Each half of an aircraft's wing has a straight inner spar, 1,575 mm long, between a joint at the centre and a knee further out. The wing is about 150 mm deep there. Flat splice plates clamp it from in front and behind. At the centre they take M12 fitted bolts 25 and 375 mm from the spar's end, at mid-height and 32 above and below. At the knee the bolts are 25 and 265 mm from the other end, 24 above and below mid-height. The rear plate at the centre is 108 mm deep. Ribs slide on along the spar and skins are tied to it. The spar must carry the wing's bending alone: 24 kN m at the centre and 12 kN m at the knee. Moisture can collect inside the wing. The yearly need is 120.

A bending moment of 24 kN m in a shallow wing wants metal far from the middle. A channel 127 mm deep has flanges of 50.8 x 8 mm and a web of only 4 mm. Its net section modulus through the bolt holes is about 51,000 mm³, so the stress is 24,000,000/51,000 = 470 MPa. Only a strong alloy stands that: 7075-T6 yields near 500 MPa.

The section is constant over the whole length, so it is extruded and sawn. An open channel leaves the web's both faces free for splice plates, and the 111 mm between the flanges admits the 108 mm one. A closed box wouldn't.

The knee loads the bolts most: 12 kN m over 240 mm, shared by two, is 25 kN each, or 520 MPa of bearing in the 4 mm web. That is high but local, so the holes are held to 12.1 mm. The spar is anodised and primed, because this alloy corrodes in damp.

CAD program (CadQuery, mm):

```python
"""Inner front spar."""

import cadquery as cq

FITTED = {12: 12.1}  # holes of bolts that work in shear
DEPTH, FLANGE, WALL = 127, 50.8, 8
SPAR_WEB = 4
SPAR_GAP = 16
SPLICE_BOLTS = {"centre": (12, (25, 375), (-32, 0, 32)), "knee": (12, (25, 265), (-24, 24))}

# The spar's frame: on the back of its web at the knee, with y along it.
y0, y1 = -1591, -SPAR_GAP
half = DEPTH / 2


def splice_holes(end):
    """The bolt and its holes at the root (0) or the tip (1) of a spar."""
    d, distances, heights = SPLICE_BOLTS["knee" if end else "centre"]
    y = y1 if end else y0
    return d, [(y + (-s if end else s), z) for s in distances for z in heights]


channel = (
    cq.Workplane("XZ", origin=(0, y1, 0))
    .polyline([
        (0, -half), (FLANGE, -half), (FLANGE, wall_z := WALL - half), (SPAR_WEB, wall_z),
        (SPAR_WEB, -wall_z), (FLANGE, -wall_z), (FLANGE, half), (0, half),
    ])
    .close()
    .extrude(y1 - y0)
)

# Reamed bolt holes
d, bolts = splice_holes(0)
bolts += splice_holes(1)[1]
holes = cq.Workplane("YZ", origin=(-1, 0, 0)).pushPoints(bolts).circle(FITTED[d] / 2).extrude(SPAR_WEB + 2)

result = channel.cut(holes)
```
